All oil in a hand-pumped jack passes through this block. Datum: centre of the front face, on the ram's axis; (x back, z up) in mm.

- Side plates 118 mm apart, three M10 screws each at (45, 26.5), (37, 3), (48, −20.5). Ram thrust: 75 kN backwards.
- Cylinder: M44 × 1.5, foot 22 mm long, on a 2 mm copper ring. A reservoir tube, 56 mm outside, surrounds it.
- Release valve: M12 × 1, its axis through (96, 75.5), falling forward at 45 degrees, its mouth 59.5 mm from that point. Its nose seals on a copper ring 21 mm deeper.
- Two pumps: M22 × 1.5, parallel to it, 22 mm below and behind, 20 mm to each side, seated on the plane of its mouth.
- Two return springs: each hooks on a 6 mm post, pressed 13 mm deep into the top at x = 22, 17.5 mm to each side.
- Each pump needs a suction valve, a delivery valve and a relief valve with a 1.5 mm orifice.
- Pressure: 780 bar.
- Drills reach 14 diameters.
- Light; 4,000 a year.

Three fittings share one plane at 45 degrees, so I make the block from a slice of aluminium 6061-T6 extrusion whose profile already has that slope. The slice fills the 118 mm between the plates. Six screws share the thrust, 12.5 kN each, in threads 19.5 mm deep.

Each pump's suction and delivery valves are stacked in one upright bore, 13 mm off the middle: a 4.5 mm seat edge below, a 6.5 mm one above. Both can be reached from the top. A bored edge alone may leak, so each is left sharp and coined by striking its ball, once the block is deburred and flushed; the coined band isn't drawn. The relief valves stand beside them at 27.5 mm, which leaves 4.5 mm between the M10 × 1 threads. Spot faces seat the plugs' copper rings.

A 1.5 mm orifice drilled 37 mm down would be 25 diameters deep. The block has a reamed 4 mm hole there instead, for a pressed-in seat. All passages are straight, and the longest is 13.7 diameters. The front corners carry nothing and are cut away.

The model, in CadQuery:

```python
"""Valve block, drawn from the brief's datum.

YOKE_PIVOT and BLOCK_SCREWS are counted from the jack's front axle (x) and the floor (z); there the datum is at (BLOCK_X, RAM_Z).
The yoke's pivot is the brief's point (96, 75.5).
"""

import math
import cadquery as cq

SIDES = (-1, 1)
COARSE = {6: 1, 8: 1.25, 10: 1.5, 16: 2}  # thread pitches
POINT = math.tan(math.radians(31))  # depth of a 118 degree drill point over its radius
RING_GROOVE = 3.3
RING_DEPTH = 2


def polar(radius, degrees):
    return cq.Vector(radius * math.cos(math.radians(degrees)), radius * math.sin(math.radians(degrees)))


INSIDE = 59
YOKE_PIVOT = cq.Vector(486, 123)
BLOCK_SCREWS = [(435, 74), (427, 50.5), (438, 27)]
TAP_DEPTH = 17
BLOCK_TAP = 19.5
RAM_Z = 47.5
FOOT_D = 44
FINE = 1.5
TANK_D = 56
TANK_SEAT = 9
TANK_PLAY = 0.3
TANK_GROOVE = 2.5
POST_Y = 17.5
POST_D = 6
POST_XS = (-10, 22)
POST_SUNK = (10.5, 13)
BLOCK_X, BLOCK_TOP, BLOCK_NOSE, BLOCK_BACK, BLOCK_BEAK, BLOCK_STEP = 390, 40.5, 33.5, 60, 87, 27
POCKET = 31
GALLERY_R = 25.5
PASSAGE = 3
INLET_D = 3.5
VALVE_X, CHECK_Y, RELIEF_Y, SPILL_Y, OUTLET_Z, FEED_UP = 41, 13, 27.5, 24, 9, 4
SUCTION_Z = -10.5
DELIVERY_Z = 5
RELIEF_Z = 1.5
ADJUSTER_Z = 24
THROAT = 4.5
CHAMBER = 6.5
VALVE_BORE = 9
SEAT_D = 4
CHECK_PLUG_L = 12
SPOT_D, SPOT_DEPTH = 15, 2  # spot faces that seat and centre the copper rings of the M10x1 plugs
SPOT_Z = BLOCK_TOP - SPOT_DEPTH
SLOPE, SLOPE_GAP = 45, 59.5  # of pumps and release stem; from the yoke's pivot to the block's sloping face
PORT_D, PORT_LEAD, PORT_LAND, PORT_THREAD, PORT_TAP, PORT_FLOOR = 14, 15.4, 5, 12, 17, 21  # in the block
PUMP_Y = 20
PUMP_OFF = 22
PUMP_THREAD = 22
PUMP_POCKET = 19
HOUSING_SUNK = 14
STEM_MOUTH = YOKE_PIVOT - polar(SLOPE_GAP, SLOPE) - cq.Vector(BLOCK_X, RAM_Z)
PUMP_MOUTH = STEM_MOUTH + polar(PUMP_OFF, -SLOPE)


def section(*corners):
    """Half section about Z through (diameter, z) corners."""
    return cq.Workplane("XZ").polyline([(d / 2, z) for d, z in corners]).close()


def stepped(z, *steps):
    """Half section of a shaft or bore that starts at z: (diameter, to z) for each step."""
    starts = [z] + [end for _, end in steps]
    return section((0, z), *[corner for (d, end), start in zip(steps, starts) for corner in ((d, start), (d, end))], (0, starts[-1]))


def turned(half):
    """The solid of a half section."""
    return half.revolve(360, (0, 0, 0), (0, 1, 0)).val()


def facing(at, along):
    """The location at a point with Z along a direction."""
    return cq.Plane(at, normal=along).location


def hole(at, along, d, depth, tap=0, tap_depth=0, point=POINT):
    """A drilled hole with its point, tapped at its mouth."""
    mouth = [(tap, 0), (tap, tap_depth), (d, tap_depth)] if tap else [(d, 0)]
    room = turned(section((0, 0), *mouth, (d, depth), (0, depth + d / 2 * point)))
    return room.moved(facing(at, along))


def screw_hole(size, depth=TAP_DEPTH):
    """Drill, its depth, tap and its depth for a coarse screw."""
    return round(size - COARSE[size] + 0.01, 1), depth + 2 * COARSE[size], size, depth


def on_slope(mouth, y, depth=0, up=0):
    p = mouth - polar(depth, SLOPE) + polar(up, SLOPE + 90)
    return p.x, y, p.y


def block_profile():
    edge = STEM_MOUTH.x + STEM_MOUTH.y  # x + z on the sloping face
    return [(0, -BLOCK_NOSE), (BLOCK_BACK, -BLOCK_NOSE), (BLOCK_BACK, edge - 2 * BLOCK_BEAK + BLOCK_BACK), (BLOCK_BEAK, edge - BLOCK_BEAK), (edge - BLOCK_TOP, BLOCK_TOP),
            (BLOCK_STEP, BLOCK_TOP), (BLOCK_STEP, BLOCK_NOSE), (0, BLOCK_NOSE)]


INWARD, PLUMB, AFT = (-math.cos(math.radians(SLOPE)), 0, -math.sin(math.radians(SLOPE))), (0, 0, -1), (1, 0, 0)
INLET_Z = -math.sqrt(GALLERY_R**2 - CHECK_Y**2)
FEEDS = [on_slope(PUMP_MOUTH, y, PUMP_POCKET, up) for y, up in ((CHECK_Y, FEED_UP), (RELIEF_Y, 0))]  # they start in the pump pocket's floor
RELIEF_FEED_Z = FEEDS[1][2] - (FEEDS[1][0] - VALVE_X)
SIDE_HOLES = [((x - BLOCK_X, s * INSIDE, z - RAM_Z), (0, -s, 0), *screw_hole(10, BLOCK_TAP)) for s in SIDES for x, z in BLOCK_SCREWS]
VALVE_BORES = [(CHECK_Y, VALVE_BORE, DELIVERY_Z, CHECK_PLUG_L + 1.5), (RELIEF_Y, VALVE_BORE, RELIEF_Z, SPOT_Z - ADJUSTER_Z + 3), (CHECK_Y, CHAMBER, SUCTION_Z, 0)]
PLUG_YS = [s * y for y in (CHECK_Y, RELIEF_Y) for s in SIDES]
SEAT_HOLES = [((VALVE_X, s * RELIEF_Y, RELIEF_Z), PLUMB, SEAT_D, RELIEF_Z - RELIEF_FEED_Z) for s in SIDES]  # reamed for the relief seats
OIL_WAYS = [
    (on_slope(STEM_MOUTH, 0), INWARD, PORT_D, PORT_LAND),  # land for the release valve's O-ring
    (on_slope(STEM_MOUTH, 0, PORT_FLOOR), INWARD, PASSAGE, 14),  # from the cylinder to the release valve
    ((TANK_SEAT, 0, GALLERY_R), AFT, PASSAGE, VALVE_X - TANK_SEAT),  # and on to the reservoir
    *[way for s in SIDES for way in [
        ((VALVE_X, s * CHECK_Y, SUCTION_Z), PLUMB, THROAT, SUCTION_Z - INLET_Z),  # under the suction ball
        ((TANK_SEAT, s * CHECK_Y, INLET_Z), AFT, INLET_D, VALVE_X - TANK_SEAT + 1),  # from the reservoir
        ((POCKET, s * CHECK_Y, OUTLET_Z), AFT, PASSAGE, VALVE_X - POCKET),  # to the cylinder
        ((TANK_SEAT, s * SPILL_Y, math.sqrt(GALLERY_R**2 - SPILL_Y**2)), AFT, PASSAGE, VALVE_X - TANK_SEAT),  # the relief valve's spill
        *[((x, s * y, z), INWARD, PASSAGE, (x - VALVE_X) * math.sqrt(2) + 0.5) for x, y, z in FEEDS],  # from the pump
        ((POST_XS[1], s * POST_Y, BLOCK_NOSE), PLUMB, POST_D, POST_SUNK[1])]]]  # no oil way: for a return spring's post

block = cq.Workplane("XZ").polyline(block_profile()).close().extrude(INSIDE, both=True)
for s in SIDES:  # the front corners carry nothing
    block = block.cut(cq.Workplane("XY", origin=(0, s * INSIDE, 0)).box(2 * BLOCK_STEP, 2 * (INSIDE - BLOCK_NOSE), 3 * BLOCK_TOP))

# lead-in for the release valve's O-ring
lead = turned(section((0, 0), (PORT_LEAD, 0), (0, PORT_LEAD / 2)))
block = block.cut(lead.moved(facing(on_slope(STEM_MOUTH, 0), INWARD)))
block = block.cut(hole(on_slope(STEM_MOUTH, 0), INWARD, PORT_THREAD - 1, PORT_FLOOR, PORT_THREAD, PORT_TAP, point=0))

seat = turned(stepped(0, (TANK_D + TANK_PLAY, TANK_GROOVE), (TANK_D + 2 * RING_DEPTH, TANK_GROOVE + RING_GROOVE), (TANK_D + TANK_PLAY, TANK_SEAT), (FOOT_D, POCKET - 3), (FOOT_D + 0.5, POCKET)))
block = block.cut(seat.moved(facing((0, 0, 0), AFT)))

for y in PLUG_YS:
    block = block.cut(hole((VALVE_X, y, BLOCK_TOP), PLUMB, SPOT_D, SPOT_DEPTH, point=0))
for y, d, floor, tapped in VALVE_BORES:
    for s in SIDES:
        block = block.cut(hole((VALVE_X, s * y, SPOT_Z), PLUMB, d, SPOT_Z - floor, 10 if tapped else 0, tapped, point=0))

pocket = turned(stepped(0, (PUMP_THREAD, HOUSING_SUNK + 2.5), (PUMP_THREAD - FINE, PUMP_POCKET)))
for s in SIDES:
    block = block.cut(pocket.moved(facing(on_slope(PUMP_MOUTH, s * PUMP_Y), INWARD)))

for h in SIDE_HOLES + SEAT_HOLES + OIL_WAYS:
    block = block.cut(hole(*h))

result = block
```
